Two welded rectangular hoops form the chest frame of a robot, and this is one side of a hoop. It meets 25 mm square rails at both ends in flush right-angled corners, 320 mm apart over the outside. Heights count from the hoop's foot. An arm's mounting plate, 10 mm thick and tapped M6, lies against the outer face and is held at 133 and 278 mm by screws put in from inside the hoop. Threaded bushes of 9.9 mm diameter pass through from front to rear at 30 and 293 mm and are welded in. The arm's drive can load the upright with 300 N along its length. Twenty are needed a year.

Square aluminium tube, 25 × 25 × 3 mm, matches the rails and welds to them. Both ends are mitred at 45°, so the corners close without caps; the long side is 320 mm and faces outward.

The arm's screws must not squeeze the tube. Their holes are therefore 6.6 mm in the outer wall and 11.5 mm in the inner one. The 10 mm head of an M6 screw passes the inner wall and bears on the outer, and a 12 mm screw leaves 9 mm of thread in the plate.

The 10 mm holes for the bushes run right through and are drilled before welding. The M6 holes are drilled in a jig once the hoop is welded, so that weld distortion doesn't move them.

The model, in build123d:

```python
"""Hoop upright. Its x runs up, from the middle of its length. The heights below count from the robot's floor; the hoop's foot, DECK, lies at 1042."""

from build123d import *

X, Y, Z = Vector(1, 0, 0), Vector(0, 1, 0), Vector(0, 0, 1)
CLEAR = {2: 2.4, 2.2: 2.6, 2.5: 2.9, 2.9: 3.3, 3: 3.4, 3.5: 4, 4: 4.5, 5: 5.5, 6: 6.6, 8: 9, 10: 11}  # clearance holes
PELVIS_Z = 1030
PELVIS_T = 12
TUBE = 25
TUBE_WALL = 3
HOOP_TOP = 1362
DECK = PELVIS_Z + PELVIS_T
HEAD_WAY = 11.5  # an M6 head passes the inner wall of a tube, and bears on the outer
SHOULDER_BOLTS = (1175, 1320)
PANEL_SCREWS = (1072, 1335)
HOOP_BUSH = 10


def mirrored(half):
    """A whole outline from its right half."""
    return half + [(-u, v) for u, v in reversed(half) if u]


def facing(point, way, across=None):
    """A place whose z runs along way."""
    way = Vector(way)
    return Plane(point, x_dir=across or (Y if abs(way.X) > 0.99 else X - way * way.X), z_dir=way).location


def rod(d, start, way, length):
    return Solid.make_cylinder(d / 2, length, Plane(facing(start, way)))


def drill(points, way, d, depth):
    add([rod(d, p, way, depth) for p in points], mode=Mode.SUBTRACT)


def mitred_tube(long):
    """A side of a hoop along x, its long wall at +z."""
    with BuildPart() as tube:
        with BuildSketch(Plane.YZ):
            Rectangle(TUBE, TUBE)
            Rectangle(TUBE - 2 * TUBE_WALL, TUBE - 2 * TUBE_WALL, mode=Mode.SUBTRACT)
        extrude(amount=long / 2, both=True)
        with BuildSketch(Plane.XZ):
            Polygon(*mirrored([(long / 2 - TUBE, -TUBE / 2), (long / 2, TUBE / 2)]), align=None)
        extrude(amount=TUBE, both=True, mode=Mode.INTERSECT)
    return tube.part


HOOP_Z, HOOP_H = (DECK + HOOP_TOP) / 2, HOOP_TOP - DECK

with BuildPart() as upright:
    add(mitred_tube(HOOP_H))
    drill([(z - HOOP_Z, 0, TUBE / 2) for z in SHOULDER_BOLTS], -Z, CLEAR[6], TUBE_WALL)
    drill([(z - HOOP_Z, 0, -TUBE / 2) for z in SHOULDER_BOLTS], Z, HEAD_WAY, TUBE_WALL)
    drill([(z - HOOP_Z, -TUBE / 2, 0) for z in PANEL_SCREWS], Y, HOOP_BUSH, TUBE)

result = upright.part
```
